Three shafts run one inside another through a robot's forearm. This gear drives the outermost, supports its end, and houses the next shaft's bearing. Along the axis, from the front face of the outer bearing:
- 0 to 10 mm: outer bearing, 60 × 78 × 10. The 78 mm bore round it goes on to 26.
- The driven tube, 45 mm outside, comes from the front and ends at 58. Its key, 14 mm wide, lies from 28 to 56 and stands 2 mm proud.
- 59 to 66 mm: the next shaft's bearing, 52 mm outside, 7 wide.
- 49 to 67 mm: driving pinion, module 1.5, 24 teeth, 20°, 75 mm off the axis. Each gear is cut 0.1 mm thin.
- A 30 mm shank passes at 75 mm from the axis too.
- From 78 mm another wheel turns.

Torque peaks at 26 N m, reversing, at 1,300 rpm in grease. Build rate: 1,000 a year.

One piece does three jobs, so its bearing seats and teeth share an axis and no fits add up between them.

The centre distance asks for 76 teeth, 117 mm over the tips, which passes the neighbouring shank by 1.5 mm. The peak is 26 / 0.057 = 456 N at the teeth, under 50 MPa, so 16 mm of width is ample.

In front a 60 mm journal takes the outer bearing, pressed on against a 66 mm hub that still turns free in the 78 mm bore. The inner shaft's bearing sinks into the back, under the teeth, and costs no length. A 48 mm relief in front of its seat leaves a shoulder for the outer ring only.

16MnCr5 is turned, broached for the 14 mm keyway, hobbed and case-hardened. Journal and bores are then ground. An M5 set screw, 16 mm from the front, holds the wheel on its tube.

CAD program (CadQuery, mm):

```python
"""Roll wheel."""

import math
import cadquery as cq

LEAD_IN = 0.5
LIGHT_PRESS = 0.01
KEY_WIDTH, KEY_HEIGHT, KEY_SUNK = 14, 6, 4  # the low keys of DIN 6885-3, for hollow shafts
ROLL_BEARING_BORE, ROLL_BEARING_WIDTH = 60, 10  # ISO 15
BEND_BEARING_OUTSIDE, BEND_BEARING_WIDTH = 52, 7
MODULE, TEETH, WIDTH = 1.5, 76, 16  # 20 degree involute
BACKLASH = 0.1  # on each gear: the spur gears' teeth stay as they are quenched
SHAFT = 45
HUB, HUB_END = 66, 50
SET_SCREW = 5


def polar(radius, degrees):
    return radius * math.cos(math.radians(degrees)), radius * math.sin(math.radians(degrees))


def gap_outline(module, teeth):
    """One flank of an involute tooth gap that lies about +x, from root to past the tip."""
    pitch, angle = module * teeth / 2, math.radians(20)
    base, root = pitch * math.cos(angle), pitch - 1.25 * module
    half = (math.pi * module + 2 * BACKLASH) / 4 / pitch - math.tan(angle) + angle
    rolled = lambda r: math.sqrt(r * r / base**2 - 1) - math.acos(base / r) if r > base else 0
    radii = [root + 2.4 * module * k / 6 for k in range(7)]
    return [polar(r, math.degrees(half + rolled(r))) for r in radii]


# A wheel on a long shaft: its journal in front, and the next shaft's bearing sunk in its back
length = HUB_END + WIDTH
journal = (ROLL_BEARING_BORE + LIGHT_PRESS) / 2
hub = HUB / 2
rim = MODULE * (TEETH + 2) / 2
bore = SHAFT / 2
seat = BEND_BEARING_OUTSIDE / 2
relief = seat - 2
seat_at = length - BEND_BEARING_WIDTH

# The (radius, z) points, with lead-in chamfers on the outer corners
profile = [
    (journal - LEAD_IN, 0),
    (journal, LEAD_IN),
    (journal, ROLL_BEARING_WIDTH),
    (hub - LEAD_IN, ROLL_BEARING_WIDTH),
    (hub, ROLL_BEARING_WIDTH + LEAD_IN),
    (hub, HUB_END),
    (rim - LEAD_IN, HUB_END),
    (rim, HUB_END + LEAD_IN),
    (rim, length - LEAD_IN),
    (rim - LEAD_IN, length),
    (seat + LEAD_IN, length),
    (seat, length - LEAD_IN),
    (seat, seat_at),
    (relief, seat_at),
    (relief, seat_at - 1),
    (bore + LEAD_IN, seat_at - 1),
    (bore, seat_at - 1 - LEAD_IN),
    (bore, LEAD_IN),
    (bore + LEAD_IN, 0),
]
blank = cq.Workplane("XZ").polyline(profile).close().revolve(360, (0, 0, 0), (0, 1, 0))

# Spur teeth with one tooth on +x
flank = gap_outline(MODULE, TEETH)
other = [(x, -y) for x, y in flank]
gap = (
    cq.Workplane("XY", origin=(0, 0, HUB_END))
    .moveTo(*flank[0])
    .spline(flank[1:], includeCurrent=True)
    .lineTo(*other[-1])
    .spline(other[-2::-1], includeCurrent=True)
    .close()
    .extrude(WIDTH)
    .val()
)
gaps = (
    cq.Workplane("XY")
    .polarArray(0, 180 / TEETH, 360, TEETH)
    .eachpoint(lambda place: gap.moved(place))
)

keyway_top = bore + KEY_HEIGHT - KEY_SUNK + 0.3
keyway = cq.Workplane("XY").box(keyway_top, KEY_WIDTH, length, centered=(False, True, False))

set_screw = (
    cq.Workplane("XZ", origin=(0, hub, ROLL_BEARING_WIDTH + 6))
    .circle(SET_SCREW / 2)
    .extrude(hub - bore + 2)
)

result = blank.cut(gaps).cut(keyway).cut(set_screw)
```
